Background: a microscope's round focusing post slides up and down in a hollow pillar. One part must keep it from turning and also end its travel both ways.

Requirements, measured from the post's axis:
- The pillar's wall runs from 8.5 to 12 mm, with an M3 thread straight through it and a spot face at 11.7 mm for an M3 locknut 2.4 mm thick.
- The post's surface is at 8.475 mm. It has a closed lengthwise slot, 2.3 mm wide with round ends and its floor at 6.2 mm.
- Turning play no more than 0.5 mm at the magnifier, 95 mm out.
- At either end of the slot the post pushes with 143 N along its length.
- Must not press on the slot's floor; set at assembly with a screwdriver.
- Wiped daily, sometimes wet.
- 1,500 a year.

A threaded point in the slot would wear its sides and leave uneven play, so the screw ends in a plain turned point. At 2.27 mm across it has 0.03 mm of play in the slot, about 0.3 mm at the magnifier.

The point is 2.4 mm long. With its tip at about 6.5 mm, just clear of the floor, the thread ends at about 8.9 mm, inside the pillar's wall, and can't touch the post. The push acts about 1.4 mm from the point's root: 143 x 1.4 = 200 N mm, or about 175 MPa. Stainless 303 bar bears that, turns well and needs no plating, which would eat into the fit.

The screw is 16 mm long under a domed 6 mm head with a 1 mm slot. It is run in until it touches the floor, backed off half a turn, which is 0.25 mm, and held there by the locknut.

The model, in FreeCAD:

```python
"""Stop screw. Run in to the keyway's floor, backed off half a turn and locked by its nut.

z = 0 is the head's underside, about 22.5 mm from the post's axis once set; the point faces down, toward the post.
"""

import FreeCAD as App
import Part
from FreeCAD import Vector

SLOT_DEEP = 1  # screwdriver slots
STOP_SCREW_L, STOP_HEAD_D, STOP_HEAD_H, STOP_HEAD_R, STOP_SLOT_W = 16, 6, 2.4, 1.4, 1
KEYWAY_W = 2.3
DOG_D, DOG_L = KEYWAY_W - 0.03, 2.4  # the stop screw's plain point keys the post

shoulder = DOG_L - STOP_SCREW_L
chamfer = (3 - DOG_D) / 2

head = Part.makeCylinder(STOP_HEAD_D / 2, STOP_HEAD_H)
top_edges = [e for e in head.Edges if e.BoundBox.ZMin > STOP_HEAD_H / 2]
head = head.makeFillet(STOP_HEAD_R, top_edges)

shank = Part.makeCylinder(3 / 2, -shoulder - chamfer, Vector(0, 0, shoulder + chamfer))
shank_end = Part.makeCone(DOG_D / 2, 3 / 2, chamfer, Vector(0, 0, shoulder))
dog = Part.makeCylinder(DOG_D / 2, DOG_L, Vector(0, 0, shoulder - DOG_L))
driver_slot = Part.makeBox(
    STOP_HEAD_D + 1,
    STOP_SLOT_W,
    2 * SLOT_DEEP,
    Vector(-(STOP_HEAD_D + 1) / 2, -STOP_SLOT_W / 2, STOP_HEAD_H - SLOT_DEEP),
)

result = head.multiFuse([shank, shank_end, dog]).cut(driver_slot).removeSplitter()
Part.show(result)
```
